- Lid of a servo motor's terminal box; also the entry for two cables, 12 and 9 mm thick. IP65, and earthed through its seat.
- Datum: the box's rim, at its centre; x rearward, z up.
- The rim is 87 × 52 mm with walls 3.2 mm thick. M3 threads, 10 mm deep, are at (±39, ±22).
- A flat rubber gasket, 2 mm thick, needs 20% squeeze.
- Leads inside arch up to 20 mm above the rim.
- Cables enter from the rear, 18 mm above the rim, through a rubber seal: an oval of 36 × 18.4 mm, seated 6 mm deep, with sides leaning 4°.
- A plate, 52 mm wide, presses on the seal by two M3 screws at y = ±22, z = 18.
- The cables' plugs, up to 24.4 × 11 mm in section, must pass behind the seal's seat.
- Top at most 40 mm above the rim.
- 8,000 a year.

Lid and cable entry are one A380 die casting, so there is no joint between them to seal. The die opens upward, and one slide forms the seal's seat and the passage behind it; only the clamp plate's two M3 holes are tapped afterwards.

Four pads, 1.6 mm high, stand at the lid screws. They meet the box metal to metal, fix the gasket's squeeze at 20% and earth the lid.

Walls are about 2.5 mm, but only 1.8 mm over the mouth of the seal's seat. The inside is 26.5 mm high, clear of the leads. The dome tops out at 29 mm. The cable head reaches 53.5 mm from the centre, 10 mm past the rim, to make room for the 6 mm seat and a passage of 31.6 × 14.2 mm.

The screws bear on an 11 mm high rim. Beside the head, two scallops let the rear pair and their key come straight down. The screw pattern is symmetrical, so the lid can also be fitted turned end for end, but the phase leads then stand close behind the cable entry.

The part in build123d (millimetres):

```python
"""Box lid. Its screws draw four bare pads down on the box: these set the gasket's squeeze and earth the lid."""

import functools
import math
from build123d import *

TAP_DRILL = {3: 2.5, 4: 3.3, 5: 4.2, 8: 6.8}
CLEARANCE_HOLE = {3: 3.4, 4: 4.5, 5: 5.5}
DRILL_POINT = 140
DIAGONAL = (1, 1)
BOX_LEN = 87
BOX_WIDTH = 52
BOX_CORNER = 4
BOX_WALL = 3.2
LID_INNER_CORNER = 10.5
LID_SCREW_X, LID_SCREW_Y = 39, 22
LID_SCREWS = [(sx * LID_SCREW_X, sy * LID_SCREW_Y) for sx in (1, -1) for sy in (1, -1)]
HEAD_THREAD = 6
HEAD_DRILLED = 7
GASKET_GAP = 1.6
PAD_INSET = 0.3
LID_RIM, LID_HIGH, LID_WALL = 11, 29, 2.5
DOME_FRONT, DOME_WIDTH, DOME_CORNER = -40, 50, 10.5
HEAD_END = 53.5
HEAD_LOW = 5.5
PORT_HIGH = 18
CLAMP_SCREW_Y = 22
POCKET_LEN = 36
POCKET_HIGH = 18.4
POCKET_DEPTH = 6
PASSAGE, PASSAGE_DEPTH = (31.6, 14.2), 15  # behind the seal; 13.2 high at its narrowest, so that both sheaths and the plugs pass
HEAD_CORES = ((6, 20.5, 10), (5, 20.5, 25))  # length, place across, height


def tan(degrees):
    return math.tan(math.radians(degrees))


def outline(corners, plane=Plane.XY):
    """A polygon; a corner with a third number is rounded by that radius."""
    area = sum(a[0] * b[1] - b[0] * a[1] for a, b in zip(corners, corners[1:] + corners[:1]))
    with BuildSketch() as shape:
        Polygon(*[c[:2] for c in corners[:: 1 if area > 0 else -1]], align=None)
        for radius in sorted({c[2] for c in corners if len(c) > 2}):
            fillet([v for v in shape.vertices() if any(c[2:] == (radius,) and math.dist(c[:2], (v.X, v.Y)) < 1e-6 for c in corners)], radius)
    return plane * shape.sketch


def half_section(corners):
    """The (radius, z) section of a round piece."""
    return outline(corners, Plane.XZ)


def both_sides(half):
    return half + [(x, -y, *r) for x, y, *r in half[::-1]]


def four_ways(quarter):
    return both_sides(quarter + [(-x, y, *r) for x, y, *r in quarter[::-1]])


def octagon_corners(length, width, corner):
    return four_ways([(length / 2, width / 2 - corner, 2), (length / 2 - corner, width / 2, 2)])


def octagon(length, width, corner, plane=Plane.XY):
    return outline(octagon_corners(length, width, corner), plane)


def drafted(sketch, amount, angle):
    """An extrusion whose walls lean inward by the angle, away from the sketch."""
    face = sketch.faces()[0]
    way = face.normal_at() * math.copysign(1, amount)
    prism = Solid.extrude(face, way * abs(amount))
    return prism.draft([f for f in prism.faces() if abs(f.normal_at().dot(way)) < 0.01], Plane(face.center(), z_dir=way), angle)


def oval(length, width, plane, at=(0, 0), rotation=0):
    with BuildSketch(plane) as shape:
        with Locations(at):
            SlotOverall(length, width, rotation=rotation)
    return shape.sketch


def disc(diameter, plane, at=(0, 0)):
    with BuildSketch(plane) as shape:
        with Locations(at):
            Circle(diameter / 2)
    return shape.sketch


def tapped_hole(size, thread, drilled):
    """A blind tapped hole that goes down from the origin."""
    core = TAP_DRILL[size] / 2
    with BuildPart() as hole:
        revolve(half_section([(0, 0), (size / 2, 0), (size / 2, -thread), (core, -thread), (core, -drilled), (0, -drilled - core / tan(DRILL_POINT / 2))]), Axis.Z)
    return hole.part


def level(z):
    return Plane.XY.offset(z)


def outboard(screws, way, inset):
    """The corners beyond lines that pass inset short of the screws; way points out of the first quadrant."""
    with BuildSketch() as shape:
        for x, y in screws:
            angle = math.degrees(math.atan2(math.copysign(way[1], y), math.copysign(way[0], x)))
            with Locations(Pos(x, y) * Rot(0, 0, angle) * Pos(-inset, 0)):
                Rectangle(8, 20, align=(Align.MIN, Align.CENTER))
    return shape.sketch


def head_outline(plane):
    """The cable head across the axis, widest at the lid's parting line."""
    half = BOX_WIDTH / 2
    side = [(half - (LID_RIM - HEAD_LOW) * tan(1.5), HEAD_LOW, 3), (half, LID_RIM), (half - (LID_HIGH - LID_RIM) * tan(1.5), LID_HIGH, 4)]
    return outline(side + [(-y, z, *r) for y, z, *r in side[::-1]], plane)


def lid_room():
    with BuildPart() as room:
        add(drafted(octagon(-2 * (DOME_FRONT + LID_WALL), BOX_WIDTH - 2 * BOX_WALL, LID_INNER_CORNER), LID_HIGH - LID_WALL, 2.2))
        fillet(room.edges().group_by(Axis.Z)[-1], 0.8)
    return room.part


def cable_pocket():
    """The seat of the cable seal, the passage behind it, and the cored corners of the head"""
    face = Plane.YZ.offset(HEAD_END)
    corners = [drafted(oval(long, 3.6, face, (side * across, high)), -8, 3) for side in (-1, 1) for long, across, high in HEAD_CORES]
    seat = drafted(oval(POCKET_LEN, POCKET_HIGH, face, (0, PORT_HIGH)), -POCKET_DEPTH, 4)
    return [*corners, seat, drafted(oval(*PASSAGE, face.offset(-POCKET_DEPTH), (0, PORT_HIGH)), -PASSAGE_DEPTH, 2.5)]


@functools.cache
def lid_casting():
    half, dome = BOX_LEN / 2, DOME_WIDTH / 2
    with BuildPart() as dome_body:
        add(drafted(outline(both_sides([(DOME_FRONT, dome - DOME_CORNER - 1, 4), (DOME_FRONT + DOME_CORNER - 1, dome, 4), (half + 5, dome, 4)]), level(LID_RIM)), LID_HIGH - LID_RIM, 3))
        fillet(dome_body.edges().group_by(Axis.Z)[-1], 2.5)
    with BuildPart() as lid:
        with BuildSketch(level(LID_RIM)):
            RectangleRounded(BOX_LEN, BOX_WIDTH, BOX_CORNER)
        extrude(amount=-LID_RIM, taper=1.5)
        with BuildSketch():  # the gasket's seat, between four pads
            Rectangle(BOX_LEN, BOX_WIDTH)
            add(outboard(LID_SCREWS, DIAGONAL, PAD_INSET), mode=Mode.SUBTRACT)
        extrude(amount=GASKET_GAP, mode=Mode.SUBTRACT)
        add(dome_body.part)
        extrude(head_outline(Plane.YZ.offset(HEAD_END)), LID_SCREW_X - HEAD_END)
        # Scallops for the two screws beside the head
        inner = LID_SCREW_Y - 3.7
        for side in (-1, 1):
            scallop = [(LID_SCREW_X - 12, side * 29), (LID_SCREW_X - 2, side * inner, 3), (LID_SCREW_X + 3.7, side * inner, 3), (LID_SCREW_X + 3.7, side * 29)]
            add(drafted(outline(scallop, level(LID_RIM)), LID_HIGH, -2.2), mode=Mode.SUBTRACT)
        add([lid_room(), *cable_pocket()], mode=Mode.SUBTRACT)
        for at in LID_SCREWS:
            extrude(disc(CLEARANCE_HOLE[3] + 0.5, level(0), at), LID_RIM, taper=1.5, mode=Mode.SUBTRACT)
    return lid.part


with BuildPart() as lid:
    add(lid_casting())
    with Locations(Plane.YZ.offset(HEAD_END)), Locations((-CLAMP_SCREW_Y, PORT_HIGH), (CLAMP_SCREW_Y, PORT_HIGH)):
        add(tapped_hole(3, HEAD_THREAD, HEAD_DRILLED), mode=Mode.SUBTRACT)

result = lid.part
```
